- Holds the lower bearing of a swinging boom and carries the boom's whole weight.
- Datum: the pivot axis and the top face of the steel shelf on which the part stands.
- Bearing: spherical roller, 70 × 125 × 31 mm, its middle 55.5 mm above the shelf.
- Above the bearing the pivot is 100 mm in diameter. A 100 × 125 × 12 mm lip seal runs on it.
- The shelf is 15.9 mm thick, with four countersunk holes for M16 × 40 screws from below, on a 180 mm circle.
- A dust collar turns with the pivot; its lower face is 140 mm above the shelf.
- Loads: 32 kN sideways, 7.6 kN down.
- The bearing is regreased in service. Wet stone dust all round.
- 30 a year.

On the bearing's projected area the side load is only 32,000 / (125 × 31) = 8.3 MPa, and the part is screwed on, not welded. Aluminium 6061-T6 is enough. It is turned from bar and anodised against the wet.

- The foot is 220 mm across and 75 mm high. It surrounds the whole bearing, which sits on a shoulder 40 mm above the shelf and so passes on the boom's weight.
- Above it a 140 mm neck rises to 137 mm. It holds only the seal and a grease nipple, so a 7.5 mm wall will do, and 3 mm stays free under the collar.
- The 125 mm seat is bored 0.03 mm under size for a tight fit.
- Four M16 threads, 30 mm deep, take 24 mm of screw, one and a half diameters in aluminium.
- An M6 hole at 112 mm leads grease into the space between bearing and seal.

CAD program (OpenSCAD, mm):

```openscad
// Lower housing.

$fn = 96;
eps = 0.01;

PITCH = 2;  // M16
LEAD_IN = 1;
HOUSING_FIT = 0.03;
BOOM_POSE = -56;
SHELF_LOW = -365;
JOURNAL_SHOULDER = 294;
SPHERICAL = [70, 125, 31];  // bearing 22214: bore, outside, width
HUB_RELIEF = 116;
LOW_HOUSING_D = 220;
LOW_HOUSING_H = 75;
LOW_NECK_D = 140;
LOW_NECK_H = 62;
LOW_BOLT_CIRCLE = 180;
LOW_BOLT_DEPTH = 30;
NIPPLE_Z = 112;
SHOULDER_CHAMFER = 15;

LOW_SEAT = -JOURNAL_SHOULDER - SPHERICAL[2] - SHELF_LOW;

seat = SPHERICAL[1] - HOUSING_FIT;
top = LOW_HOUSING_H + LOW_NECK_H;

// A tapped blind hole under z = 0, with the drill's run-on and point.
module blind_thread(d, depth, pitch) {
    core = d - pitch;
    drilled = depth + 2 * pitch;
    rotate_extrude()
        polygon([
            [0, eps],
            [0, -drilled - 0.3 * core],
            [core / 2, -drilled],
            [core / 2, -depth],
            [d / 2, -depth],
            [d / 2, eps]
        ]);
}

module housing_body() {
    rotate_extrude($fn = 288)
        polygon([
            [HUB_RELIEF / 2, 0],
            [LOW_HOUSING_D / 2 - LEAD_IN, 0],
            [LOW_HOUSING_D / 2, LEAD_IN],
            [LOW_HOUSING_D / 2, LOW_HOUSING_H - SHOULDER_CHAMFER],
            [LOW_HOUSING_D / 2 - SHOULDER_CHAMFER, LOW_HOUSING_H],
            [LOW_NECK_D / 2, LOW_HOUSING_H],
            [LOW_NECK_D / 2, top - LEAD_IN],
            [LOW_NECK_D / 2 - LEAD_IN, top],
            [seat / 2 + LEAD_IN, top],
            [seat / 2, top - LEAD_IN],
            [seat / 2, LOW_SEAT],
            [HUB_RELIEF / 2, LOW_SEAT]
        ]);
}

module grease_port() {
    rotate([0, 0, BOOM_POSE + 90])
        translate([LOW_NECK_D / 4, 0, NIPPLE_Z])
            rotate([0, 90, 0])
                cylinder(d = 6, h = LOW_NECK_D / 4 + eps);
}

difference() {
    housing_body();
    for (k = [0:3])
        rotate([0, 0, 45 + 90 * k])
            translate([LOW_BOLT_CIRCLE / 2, 0, 0])
                rotate([180, 0, 0])
                    blind_thread(16, LOW_BOLT_DEPTH, PITCH);
    grease_port();
}
```
